On top of a robot's column, at each side, a bearing and a chain wheel turn in the open. They need a cover against fingers and dust that comes off for greasing.

Datum: the middle of the bearing's riser, where it stands on the column.

- Riser: a steel bar 212 mm long and 50 wide, with an M5 thread in each end face, 25 mm up.
- Shaft: crosses the riser 16 mm in front of its middle and 108 mm up.
- The wheel with its chain reaches 83 mm from the shaft's axis.
- Across the riser, bearing and wheel take up the space from 26 mm inboard to 88 mm outboard.
- The column's outer side lies 105 mm outboard. On one side of the robot the drive's motor plate stands on it and rises past the cover. Welding can bring that face up to 3 mm further in.
- The chain leaves the wheel downward in two runs: the rear one through the column's top, the front one just ahead of the column's front, which lies 80 mm in front of the datum.
- The column's top is 3180 mm above the floor.
- The two sides that the shaft faces are closed by separate flat sheets, cut to fit and welded in.
- One design must serve the left and the right of the column.
- No load but handling. 80 a year.

Front, top and back can be one strip, so I fold an upside-down U from 2 mm DC01 sheet with two bends. The flat sides are left to the welded sheets.

Inside, it is 213 mm long, 1 mm more than the riser. At 212 mm there would be no play for paint and folding, and the welded side sheets keep the walls from giving: the hood could jam on the riser. I ask the designer of the side sheets to make them 213 mm long too. The chain comes within 7.5 mm of the front wall. It is 220 mm high; the chain's top is at 191, which leaves 27 mm under the roof. The width of 131 mm covers bearing and wheel with room for the side sheets; the wheel clears the outer one by 11 mm. The hood reaches 101 mm outboard, 4 mm short of the motor plate. Right up to the plate, at 105 mm, the two would collide by 3 mm on a column welded that much narrow; now 1 mm is left even there. The bends have a 16 mm inside radius.

One 5.5 mm hole in each wall, 25 mm above the lower edge, meets the riser's threads. Both holes lie 35.5 mm off the middle of the width, on the same line. Turned end for end, the same piece therefore fits the other side of the column. Two screws free it.

The underside stays open. Ahead of the column's front this leaves a gap of 26.5 mm beside the riser, where the chain runs down and a hand could get up to the wheel. At 3.18 m nobody reaches it from the floor; from a ladder or platform, the drive must be locked off first.

The model, in OpenSCAD:

```openscad
// Hood, drawn upside down: the roof's outside is z = 0, and the edge that stands on the column is z = 220.
// x runs along the riser, whose middle is at x = 0, y = -35.5; +y looks outboard.

$fn = 96;
eps = 0.01;

CLEAR_5 = 5.5;
COLUMN_Y = 350;
PILLOW_Y = 245;
RISER_L = 212;
HOOD_T = 2;
HOOD_W = 131;
HOOD_GAP = 4;  // to the motor plate, which welding can bring 3 mm further in
HOOD_PLAY = 1;  // over the riser's length, for paint and folding
HOOD_H = 220;
HOOD_R = 16;
HOOD_SCREW_Z = 25;
HOOD_L = RISER_L + HOOD_PLAY + 2 * HOOD_T;

HOOD_Y = COLUMN_Y - HOOD_GAP - HOOD_W / 2;

// A rectangle from y0 to y1, centred on x = 0, with its two lower corners rounded
module trough(width, y0, y1, r) {
    hull() {
        for (side = [-1, 1])
            translate([side * (width / 2 - r), y0 + r])
                circle(r);
        translate([-width / 2, y0 + r])
            square([width, y1 - y0 - r]);
    }
}

// Bent sheet: a floor on z = 0 within these outer sizes, and a wall folded up at each end of x
module pan(length, width, height, t, radius) {
    rotate([90, 0, 0])
        linear_extrude(width, center = true)
            difference() {
                trough(length, 0, height, radius + t);
                trough(length - 2 * t, t, height + eps, radius);
            }
}

difference() {
    pan(HOOD_L, HOOD_W, HOOD_H, HOOD_T, HOOD_R);
    // Screw holes, through both walls
    translate([0, PILLOW_Y - HOOD_Y, HOOD_H - HOOD_SCREW_Z])
        rotate([0, 90, 0])
            cylinder(d = CLEAR_5, h = HOOD_L + 2 * eps, center = true);
}
```
